The frame of a vacuum lifter, with a 250 kg pane on it, turns endlessly by hand on this part. It is fixed to the frame's centre plate and passes forward through a bush in the lifter's head. All distances run forward from the plate's back face.

- Plate: 0 to 7.94 mm, bore 25 mm. The part must not turn in it.
- Wear plate on the lifter's head: acetal, 6 mm thick, from 7.94 mm, bore 26 mm. The frame's plate slides on it, and it may wear by 2 mm.
- Bush: bore 25 mm, from 14.2 to 33.9 mm, greased.
- Washer: 3.04 mm thick, bore 20.5 mm, from 34.1 mm. It needs 0.15 mm of end play.
- Castle nut: M20 x 1.5, 22 mm high, from 37.1 mm; its slots are 6 mm deep at the far end.
- Behind the plate the glass can come within 20 mm. Locking holes in the plate begin 50 mm from the axis.
- Loads: pane upright, 2.8 kN across and 160 N m of bending; pane flat, 2.8 kN of pull between plate and nut, with up to 125 N m of bending. With extensions in its rails the frame carries 500 kg: count on twice these loads.
- 300 a year, used outdoors.

When the pane lies flat, the whole frame hangs from this part, so I put a head behind the plate. The pull then goes straight into steel, and not through the threads of the four screws. These stop it from turning, and hold the head against the plate when an upright pane bends it.

It is turned from 42CrMo4 and zinc plated. The journal is 24.91 mm, free in the bush with grease. At 160 N m it bends at 160,000/1517 = 105 MPa. With the extensions' 320 N m that becomes 211 MPa; quenched and tempered, this steel yields at 650 MPa or more.

The head is 56 mm across and 6 mm thick. That leaves room for 6.6 mm holes on a 21 mm radius, stays inside the locking holes, and keeps well off the glass.

The journal ends at 31.7 mm, 2.2 mm inside the bush. If it reached the washer, the nut would clamp on the shoulder and could not set the end play. From there a 20 mm section takes the thread. A 4 mm cross hole at 56.1 mm lies in the middle of the nut's slots, so a pin can lock the setting.

The 2.2 mm are for the wear plate. As that wears, the nut draws the spindle forward. A shoulder only 1.2 mm inside the bush would meet the washer after 1.35 mm, and at 2 mm of wear the end play would be 0.8 mm. From 2.2 mm inside, the shoulder is still 0.35 mm short of the washer at 2 mm of wear, so the nut can set the 0.15 mm to the last.

The part in FreeCAD (millimetres):

```python
"""Spindle."""

import FreeCAD as App
import Part
from FreeCAD import Vector

T_SHEET = 3.04
T_PLATE = 7.94
INDEX_Y = 65
WEAR_T = 6
FLANGE_BACK = INDEX_Y - WEAR_T
JOURNAL = 25
BUSH_LENGTH = 20
END_PLAY = 0.15
SPINDLE_HEAD, SPINDLE_SCREW_R, SPINDLE_THREAD = (56, 6), 21, (20, 1.5, 29)  # head and screws
THRUST_Y, THRUST_T = FLANGE_BACK - BUSH_LENGTH - END_PLAY, T_SHEET
SHOULDER_Y = FLANGE_BACK - BUSH_LENGTH + 2.2  # inside the bush, even after 2 mm of wear: the castle nut sets the end play, in steps of 0.25
CASTLE_H, CASTLE_SLOT = 22, 6
LOCK_PIN_Y = THRUST_Y - THRUST_T - CASTLE_H + CASTLE_SLOT / 2


def swung(point, centre, angle):
    p = Vector(point[0] - centre[0], point[1] - centre[1], 0)
    p = App.Rotation(Vector(0, 0, 1), angle).multVec(p)
    return (centre[0] + p.x, centre[1] + p.y)


def turned(profile):
    """A solid of revolution about z from (radius, z) corners."""
    points = [Vector(r, 0, z) for r, z in profile]
    face = Part.Face(Part.makePolygon(points + points[:1]))
    return face.revolve(Vector(0, 0, 0), Vector(0, 0, 1), 360)


SPINDLE_SCREWS = [swung((SPINDLE_SCREW_R, 0), (0, 0), 45 + 90 * k) for k in range(4)]
SPINDLE_BACK = INDEX_Y + T_PLATE
JOURNAL_LENGTH = SPINDLE_BACK - SHOULDER_Y
SPINDLE_LENGTH = JOURNAL_LENGTH + SPINDLE_THREAD[2]
BUSH_CLEAR = 0.09

head, j, t = SPINDLE_HEAD[0] / 2, (JOURNAL - BUSH_CLEAR) / 2, SPINDLE_THREAD[0] / 2
part = turned([(0, -SPINDLE_HEAD[1]), (head - 0.5, -SPINDLE_HEAD[1]), (head, 0.5 - SPINDLE_HEAD[1]), (head, 0), (j, 0), (j, JOURNAL_LENGTH - 0.5), (j - 0.5, JOURNAL_LENGTH),
               (t, JOURNAL_LENGTH), (t, SPINDLE_LENGTH - 1.2), (t - 1.2, SPINDLE_LENGTH), (0, SPINDLE_LENGTH)])
holes = [Part.makeCylinder(6.6 / 2, SPINDLE_HEAD[1] + 2, Vector(x, y, -SPINDLE_HEAD[1] - 1)) for x, y in SPINDLE_SCREWS]
holes.append(Part.makeCylinder(4 / 2, JOURNAL, Vector(0, -JOURNAL / 2, SPINDLE_BACK - LOCK_PIN_Y), Vector(0, 1, 0)))

result = part.cut(holes)
Part.show(result)
```
